Hold a 430 g electric motor in line with a water jet's shaft. Peak torque is 0.8 N·m at up to 8,000 rpm, so alignment matters more than strength.

Distances run forward from the bearing housing's shoulder. The housing has a 37.96 mm pilot, 2 mm high, and M4 screw places on a 27 mm radius at 45°. On it sits a cover 36 mm across, whose screw heads end at 8 mm. The coupling, 20 mm across, fills 6 to 36 mm. Its forward clamp screw, at 31 mm and 6 mm off the axis, is tightened from above once the motor is on. That hub grips the last 10 mm.

The motor has a 13 mm pilot, four M3 threads 6 mm deep on a 12.5 mm radius at 45°, and a 5 mm shaft that stands 20 mm out of its face. Space is dry; we make 60 yearly.

Alignment rests on two pilots, 38 mm for the housing and 13 mm for the motor. Both can be bored from the open end in one chucking, so the mount is turned from 6061-T6 and anodised.

It is 44 mm long with a 4 mm end wall. The motor's shaft then reaches back to 24 mm and fills the hub's 10 mm grip. The M3 screws go in from inside before the mount is fitted. Their heads end at 37 mm, 1 mm clear of the coupling.

The body is 45 mm outside, which leaves a 3.5 mm wall round the 38 mm bore. A flange 64 mm across and 4 mm thick takes the M4 screws. Peak torque puts only 16 N on each motor screw.

On top, the mill cuts a window 30 x 20 mm, from 8 to 38 mm, for the key to the forward clamp screw.

CAD program (CadQuery, mm):

```python
"""Motor mount."""

import math
import cadquery as cq

HOUSING_D = 64
HOUSING_PILOT_D = 38
HOUSING_SCREW_R = 27
MOUNT_D, MOUNT_LENGTH, MOUNT_T, MOUNT_WINDOW = 45, 44, 4, (23, 30, 20)  # window: station, length, width
MOTOR_PILOT_D = 13
MOTOR_SCREW_R = 12.5
CLEAR = {2: 2.4, 3: 3.4, 4: 4.5, 5: 5.5, 6: 6.5, 8: 8.5}


def circle_of(radius, count, start=45):
    return [(radius * math.cos(a), radius * math.sin(a)) for a in (math.radians(start + k * 360 / count) for k in range(count))]


HOUSING_SCREWS = circle_of(HOUSING_SCREW_R, 4)
MOTOR_SCREWS = circle_of(MOTOR_SCREW_R, 4)
MOUNT_OUTSIDE = [(HOUSING_D / 2 - 0.5, 0), (HOUSING_D / 2, 0.5), (HOUSING_D / 2, MOUNT_T - 0.5), (HOUSING_D / 2 - 0.5, MOUNT_T), (MOUNT_D / 2, MOUNT_T), (MOUNT_D / 2, MOUNT_LENGTH - 0.5), (MOUNT_D / 2 - 0.5, MOUNT_LENGTH)]
MOUNT_INSIDE = [(MOTOR_PILOT_D / 2, MOUNT_LENGTH), (MOTOR_PILOT_D / 2, MOUNT_LENGTH - MOUNT_T), (HOUSING_PILOT_D / 2, MOUNT_LENGTH - MOUNT_T), (HOUSING_PILOT_D / 2, 0.4), (HOUSING_PILOT_D / 2 + 0.4, 0)]

station, length, width = MOUNT_WINDOW
window = (  # lets a key reach the coupling
    cq.Workplane("XZ")
    .center(0, station)
    .slot2D(length, width, 90)
    .extrude(-MOUNT_D)
)
mount = (
    cq.Workplane("XZ")
    .polyline(MOUNT_OUTSIDE + MOUNT_INSIDE)
    .close()
    .revolve(360, (0, 0), (0, 1))
    .copyWorkplane(cq.Workplane("XY", origin=(0, 0, MOUNT_LENGTH)))
    .pushPoints(HOUSING_SCREWS)
    .hole(CLEAR[4])
    .pushPoints(MOTOR_SCREWS)
    .hole(CLEAR[3])
    .cut(window)
)

result = mount
```
